A small vacuum door turns on a pin beside its round steel flange. This part joins the pin to the flange's rim and stops the door when open. Datum: middle of the pin axis; x towards the flange centre, z towards the port face.

- Flange: 304 stainless, Ø69.9, centre at x = 41.8, from z = 0 to 12.7, rims chamfered 0.7. Nothing may stand above z = 12.7, where the port begins.
- Pin: Ø3.175, along y.
- Door arm: two ears, inner faces 15.7 apart, with a 0.25 washer inside each.
- Between the ears the arm has a flat floor 4.2 from the pin axis. It sweeps round beneath the pin and must land flat on this part at x = −4.2, reaching z = 8.
- Misuse load: 890 N on that face at z = 8; 960 N outward at the pin.
- In air, up to 150 °C.
- Needed: 500 a year.

The block is milled from 304 bar, the same steel as the flange, so it can be TIG welded along both sides. A saddle of the rim's own radius, 34.95, seats it before welding.

It is 15 wide, which leaves 0.2 mm of total side play with both washers in. The outer face stands at x = −4.2 and stays flat up to z = 11.0, where a 1.3 chamfer starts. The arm's floor therefore has full support at z = 8. The top ends at z = 12.3, 0.4 below the port face.

Around the pin the block becomes a knuckle of 4 mm radius. That clears the sweeping floor by 0.2 and leaves 2.4 mm of wall round the Ø3.25 hole. The hole is reamed after welding, in line with the arm's ears, because weld pull would shift a finished bore.

The model, in OpenSCAD:

```openscad
// Hinge block.

$fn = 96;

FLANGE_D = 69.9;
RIM_CHAMFER = 0.7;
BLOCK_W = 15;
BLOCK_TOP = 12.3;
BLOCK_REACH = 46;
BLOCK_CHAMFER = 1.3;
HINGE_R = 41.8;
KNUCKLE_R = 4;
PIN_HOLE = 3.25;

eps = 0.01;

// side view, x along the reach and y up
module block_profile() {
    back = HINGE_R - BLOCK_REACH;
    polygon([
        [back, RIM_CHAMFER],
        [HINGE_R, RIM_CHAMFER],
        [HINGE_R, BLOCK_TOP],
        [back + BLOCK_CHAMFER, BLOCK_TOP],
        [back, BLOCK_TOP - BLOCK_CHAMFER]
    ]);
}

// knuckle
module knuckle_profile() {
    circle(KNUCKLE_R);
    translate([-KNUCKLE_R, 0])
        square([2 * KNUCKLE_R, KNUCKLE_R]);
}

difference() {
    rotate([90, 0, 0])
        linear_extrude(BLOCK_W, center = true)
            difference() {
                union() {
                    block_profile();
                    knuckle_profile();
                }
                circle(d = PIN_HOLE);
            }

    // saddle on the rim
    translate([HINGE_R, 0, RIM_CHAMFER - eps])
        cylinder(d = FLANGE_D, h = BLOCK_TOP - RIM_CHAMFER + 2 * eps, $fn = 360);
}
```
